- This part holds the antenna mast of a drone upright on its hub plate.
- Datum: the plate's top face on the mast's axis, with x toward the nose.
- Plate: 2 mm thick, with four 3.4 mm holes on a 20 mm circle, at 45° to x.
- Mast: a 5 mm steel rod, 69 mm long, whose lower end stands 13 mm above the plate. A flat 2 mm from its axis faces the tail, from 13 to 28 mm up.
- The rod carries about 31 g of antenna and seat, starting 74 mm above the plate. The antenna holds the compass, so the rod must not turn.
- The rod must come out for repair and go back at the same heading.
- Rotor imbalance shakes the mast at up to 117 Hz, and it should ring above that.
- Outdoors. 200 a year.

The foot is round about the rod's axis, so it is turned from 6061-T6 bar, cross-drilled and anodised.

A 28 × 3 mm flange takes four M3 screws through 3.2 mm holes. Above it a 10 mm stem rises to 29 mm, so that 16 mm of the rod sits in a 5.1 mm socket. That is three rod diameters, enough to keep it from rocking. The stem leaves about 2 mm beside the button heads.

An M3 set screw at 24 mm height presses on the rod's flat, which fixes the heading and lets the rod out with one key. The wall there is 2.45 mm, nearly five turns of thread. A screw bearing on a round rod could slip, and the compass with it.

The stem's top edge has a 1.5 mm bevel.

CAD program (CadQuery, mm):

```python
"""Mast foot."""

import math
import cadquery as cq

M3 = 3
M3_CLEAR = 3.2
FOOT_D, FOOT_T, FOOT_PCD = 28, 3, 20
FOOT_STEM_D = 10
FOOT_H = 29
FOOT_BEVEL = 1.5
FOOT_SOCKET = 16
FOOT_SCREW_Z = 24
ROD_SOCKET_D = 5.1


def drilled(diameter, depth):
    """A blind hole with its drill point, from z = 0 down."""
    tip = depth + diameter / 2 / math.tan(math.radians(59))
    return (
        cq.Workplane("XZ")
        .polyline([(0, 0), (0, -tip), (diameter / 2, -depth), (diameter / 2, 0)])
        .close()
        .revolve(360, (0, 0, 0), (0, 1, 0))
    )


socket = drilled(ROD_SOCKET_D, FOOT_SOCKET)
stem = cq.Workplane("XY").circle(FOOT_STEM_D / 2).extrude(FOOT_H).faces(">Z").edges().chamfer(FOOT_BEVEL)
set_screw = cq.Workplane("YZ", origin=(0, 0, FOOT_SCREW_Z)).circle(M3 / 2).extrude(-FOOT_STEM_D)

foot = (
    cq.Workplane("XY")
    .circle(FOOT_D / 2)
    .polarArray(FOOT_PCD / 2, 45, 360, 4)
    .circle(M3_CLEAR / 2)
    .extrude(FOOT_T)
    .union(stem)
    .cut(socket.translate((0, 0, FOOT_H)))
    .cut(set_screw)
)

result = foot
```
